Seal the gap between a mower's tub and the motor cup that moves up and down through its floor; water jets and wet clippings come from below, dry electronics lie above. Heights start at the top of the tub's collar, which is 95 mm across outside and 6 high. The cup hangs through the collar and is 85.3 across just under its flange, narrower further down. The underside of that flange moves between 18.5 and 61.5. A band clamp 5 mm wide holds each end. Guide rods and their sleeves leave a free radius of 62 all round. The cup changes height a few times a day, in frost and summer heat, and its small lift motor should hardly feel the seal. Yearly need: 60,000.

The stroke is 43 mm, and fully down only 11 mm remain between the two cuffs. A plain sleeve would crumple against the cup, so the wall is folded. Three outward folds make six flanks of about 14 mm, 85 mm of wall for a span of 54 at most, so the rubber bends and is not stretched. Shut, six walls of 1 mm fit into the 11 mm.

EPDM stays soft in frost and stands weather. The bellows is pressed round a core and stripped off it, which a 1 mm wall allows. As moulded, the folds reach a radius of about 58, short of the rods' 62. Inward they stop at 46.5, almost 4 mm clear of the cup. With the cup down the flanks lie flatter, and the folds spread to 61 outward or 44 inward at most; they still clear both by about 1 mm. Their tips are rounded so that they do not crack where they bend most. The lower cuff fits the 95 mm collar and the upper one the 85.3 mm cup, each long enough for its clamp.

CAD program (CadQuery, mm):

```python
"""Bellows. The top of the tub's collar lies at z = 118; the cup's flange is drawn 60 above it, at z = 178."""

import math
import cadquery as cq


def tan(degrees):
    return math.tan(math.radians(degrees))


WALL = 3
FLOOR_Z = 109
FLOOR_TOP = FLOOR_Z + WALL
CUP_R = 41.5
CUP_FLANGE = (178, 181)
COLLAR_R, COLLAR_TOP, BELLOWS_WALL, BELLOWS_R, BELLOWS_FLANKS, CLAMP_W = 47.5, 118, 1, (45, 57.5), 6, 5


def turned(profile, degrees=360):
    """A profile (r, z) or (r, z, radius) revolved about z."""
    outline = cq.Workplane("XZ").moveTo(*profile[0])
    for before, corner, after in zip(profile, profile[1:], profile[2:]):
        if len(corner) == 2:
            outline = outline.lineTo(*corner)
            continue
        p = cq.Vector(corner[0], corner[1])
        u = (cq.Vector(before[0], before[1]) - p).normalized()
        v = (cq.Vector(after[0], after[1]) - p).normalized()
        reach = corner[2] / math.tan(u.getAngle(v) / 2)
        start, end = p + u * reach, p + v * reach
        outline = outline.lineTo(start.x, start.y).tangentArcPoint((end.x, end.y), relative=False)
    return outline.lineTo(*profile[-1]).close().revolve(degrees, (0, 0, 0), (0, 1, 0))


def cup_radius(z):
    return CUP_R + (z - FLOOR_Z) * tan(1)


def bellows_wall(out=0):
    """One face of the bellows, from the cuff on the tub's collar over three round folds to the cuff on the cup. Shut, the folds hang clear of collar and clamps."""
    low, high, top = COLLAR_TOP + 1, CUP_FLANGE[0] - CLAMP_W - 1.5, cup_radius(CUP_FLANGE[0] - 3)
    folds = [
        (BELLOWS_R[k % 2] + out * 1.7, low + (high - low) * k / BELLOWS_FLANKS, 1 + (out if k % 2 else BELLOWS_WALL - out))
        for k in range(1, BELLOWS_FLANKS)
    ]
    return [
        (COLLAR_R + out, FLOOR_TOP + 0.5),
        (COLLAR_R + out, low - out * 0.5),
        *folds,
        (top + out, high + out * 0.5),
        (top + out, CUP_FLANGE[0]),
    ]


result = turned([*bellows_wall(), *bellows_wall(BELLOWS_WALL)[::-1]])
```
